- Job: the strut in an over-centre lock that holds a drone's folding arm open. A hand lever pushes the arm against its stop through this link.
- Datum: the lever's pivot, with the lever shut. The arm's pin is 42 mm away and the lever's knee pin 112 mm, on nearly the same line. The lever rests 5 degrees past centre.
- Both pins are 6 mm dowels. The link runs between cheeks about 9 mm apart at both pins, and 8.6 mm at the narrowest.
- A 4 mm sprung catch pin in the lever, with 4 mm travel, must block the link when shut and be pushed back by it while shutting. Along and out from the lever's line, its tip is at 57 and 12.4 mm; its axis is at 30 degrees.
- Load: compression from the preload, plus up to 31 N m that tries to fold the arm. The link's line passes 55 mm from the arm's hinge.
- Outdoors. 12,000 a year.

The length does the locking. At dead centre the pins are 112 - 42 = 70 mm apart. I make the link 70.26 mm between holes, so it is squeezed a quarter of a millimetre more there than when the lever has dropped past.

The torque adds 31 / 0.055 = 560 N to the preload. Even at 3 kN in all, an 8 × 13 mm section has 54 MPa beside its hole, and the pin presses with about 60 MPa. 7075-T6 takes that without the holes growing.

Everything but the holes' finish is a flat outline, so I laser it from 8 mm plate. The catch's tooth then costs nothing extra: one flank stands 0.25 mm from the dropped pin, and a slope beside it pushes the pin back as the lever shuts. The holes are reamed to 6.05 mm in a jig, as a laser's taper would give a loose fit. The plate leaves 0.3 mm a side at the narrowest place.

CAD program (CadQuery, mm):

```python
"""Lock link. The tooth's slope pushes the catch's pin back as the lever shuts.

The origin is the middle of the hole for the arm's pin, with x toward the knee pin's hole.
LEVER_PIVOT and SOCKET_PIN are measured from the arm's hinge.
"""

import math
import cadquery as cq


def spot(place, x, y):
    return cq.Vector((place * cq.Location((x, y, 0))).toTuple()[0])


LEVER_PIVOT, SOCKET_PIN, LEVER_ARM, PAST_CENTRE = (56, 42), (98, 42), 112, 5  # the link is squeezed 0.25 more at dead centre
LINK_W = 13
LINK_T = 8
LOCK_PIN = 6
LEVER_ANGLE = math.degrees(math.atan2(SOCKET_PIN[1] - LEVER_PIVOT[1], SOCKET_PIN[0] - LEVER_PIVOT[0])) - PAST_CENTRE
LEVER = cq.Location((*LEVER_PIVOT, 0), (0, 0, 1), LEVER_ANGLE)
KNEE = spot(LEVER, LEVER_ARM, 0)
LINK_L = (KNEE - cq.Vector(*SOCKET_PIN, 0)).Length
LINK = cq.Plane((*SOCKET_PIN, 0), xDir=KNEE - cq.Vector(*SOCKET_PIN, 0), normal=(0, 0, 1))
CATCH_PIN = 4
CATCH_TRAVEL = 4
CATCH_TIP = cq.Location((57, 12.4, 0), (0, 0, 1), 30)  # in the lever, x along the plunger; its pin drops under a tooth of the link


def at_catch(along, across):
    p = LINK.toLocalCoords(spot(LEVER * CATCH_TIP, along, across))
    return p.x, p.y


LINK_TOOTH = [at_catch(*p) for p in ((-0.7, -2), (-0.7, CATCH_PIN / 2 + 0.25), (CATCH_TRAVEL - 0.6, CATCH_PIN / 2 + 0.25), (CATCH_TRAVEL - 0.6, 6))]
LINK_PLAN = [
    (-LINK_W / 2, -LINK_W / 2),
    (LINK_L + LINK_W / 2, -LINK_W / 2),
    (LINK_L + LINK_W / 2, LINK_W / 2),
    (LINK_TOOTH[0][0], LINK_W / 2),
    *LINK_TOOTH[1:],
    (-LINK_W / 2, 3.8),
]

link = (
    cq.Workplane("XY")
    .workplane(offset=-LINK_T / 2)
    .polyline(LINK_PLAN)
    .close()
    .extrude(LINK_T)
)
link = link.edges("|Z and <X").edges(">Y").fillet(6)
link = link.edges("|Z and (<Y or >X)").fillet(LINK_W / 2 - 0.05)
link = (
    link.faces(">Z")
    .workplane(origin=(0, 0, 0))
    .pushPoints([(0, 0), (LINK_L, 0)])
    .hole(LOCK_PIN + 0.05)
)

result = link
```
